A floor-standing vibration isolation frame for a wafer tool stands on four legs. This hand stands front right and rear left. Positions are from the leg's axis and lower end, seen at front right.

- Fills 558.9 mm between a foot plate and a cap plate, each 228.6 mm square
- Carries 6.7 kN at the heaviest corner; 5.2 kN of this acts 102 mm left of the axis and 95 mm behind it
- Must flex little, as motors push against the frame
- Left and rear faces: rails 127 mm wide, flush with the leg's outer faces
- Right face: restraint plate 120 mm wide, four M10 bolts on 88 x 108 mm (upright), centred 350.3 mm up, 10 kN pull; a backing plate inside is fixed from outside
- Left face: rack rail, three M6 screws 37.8 mm forward, at 181.8, 315.1 and 448.5 mm
- Front face: two M5 skirt screws 76.2 mm apart, 94.3 mm up
- 80 a year

Stiffness sets the section, not strength. The off-centre load bends the leg by 530 and 494 N·m. Over a section modulus of about 165 cm³, plus 6.7 kN on 3600 mm², that is only about 8 MPa.

I saw the leg from square steel tube, 152.4 mm with a 6.35 mm wall. Its corners are rounded to 12.7 mm, which leaves 127 mm flat, enough for the 120 mm restraint plate. A 127 mm tube with the same corners would leave 101.6 mm, and the plate would overhang.

The right face has the four M10 holes and a 20 mm hole in their middle, through which the backing plate is plug welded. The wall alone gives an M10 thread only four turns, so the backing plate is tapped with it.

The M6 holes for the rack rail and the two M5 holes are tapped through the wall too. All threads are cut after the stand is welded, because welding would pull the rack rail's holes out of line.

CAD program (OpenSCAD, mm):

```openscad
// Leg. Front right and rear left: the tie plate goes on +x, the rack rail on -x.

$fn = 96;
eps = 0.01;

TOP_Z = 635;
// layers
SKIN_T = 2.28;
UPPER_PLATE_T = 25.4;
DAMPING_T = 4;
LOWER_PLATE_T = 19.05;
UPPER_PLATE_Z = TOP_Z - SKIN_T;
DAMPING_Z = UPPER_PLATE_Z - UPPER_PLATE_T;
LOWER_PLATE_Z = DAMPING_Z - DAMPING_T;
CAP_Z = LOWER_PLATE_Z - LOWER_PLATE_T;
LEG = 152.4;
LEG_WALL = 6.35;
LEG_Y = 457.2;
FOOT_T = 12.7;
LEG_H = CAP_Z - 2 * FOOT_T;
SKIRT_Z = 107;
SKIRT_PITCH = 76.2;
LOWER_Z = 168.3;
UPPER_Z = 487.3;
POST_PITCH = 133.35;
RAIL_SCREWS = [-POST_PITCH, 0, POST_PITCH];
RACK_Y = 524;
RACK_Z = (LOWER_Z + UPPER_Z) / 2;
RACK_FIX = 29;
TIE_Z = 363;
TIE_BOLTS = [88, 108];
PLUG_WELD = 20;
CORNERS = [[-1, -1], [1, -1], [1, 1], [-1, 1]];
SIDES = [-1, 1];
RIGHT = [0, 90, 0];
LEFT = [0, -90, 0];
FRONT = [90, 0, 0];

function grid(l, w) = [for (c = CORNERS) [c[0] * l / 2, c[1] * w / 2]];

// Holes from places on a face that looks along way; they run the other way.
module drill(places, way, d, depth) {
    for (p = places)
        translate(p) rotate(way) translate([0, 0, -depth - eps])
            cylinder(d = d, h = depth + 2 * eps);
}

module rounded_rectangle(w, h, r) {
    offset(r = r) square([w - 2 * r, h - 2 * r], center = true);
}

module tube_section(w, h, wall) {
    difference() {
        rounded_rectangle(w, h, 2 * wall);
        rounded_rectangle(w - 2 * wall, h - 2 * wall, wall);
    }
}

difference() {
    linear_extrude(LEG_H) tube_section(LEG, LEG, LEG_WALL);
    drill([for (p = grid(TIE_BOLTS[0], TIE_BOLTS[1])) [LEG / 2, p[0], TIE_Z + p[1] - FOOT_T]],
          RIGHT, 10, LEG_WALL);
    drill([[LEG / 2, 0, TIE_Z - FOOT_T]], RIGHT, PLUG_WELD, LEG_WALL);
    drill([for (s = SIDES) [s * SKIRT_PITCH / 2, -LEG / 2, SKIRT_Z - FOOT_T]],
          FRONT, 5, LEG_WALL);
    drill([for (z = RAIL_SCREWS) [-LEG / 2, LEG_Y - RACK_Y + RACK_FIX, RACK_Z + z - FOOT_T]],
          LEFT, 6, LEG_WALL);
}
```
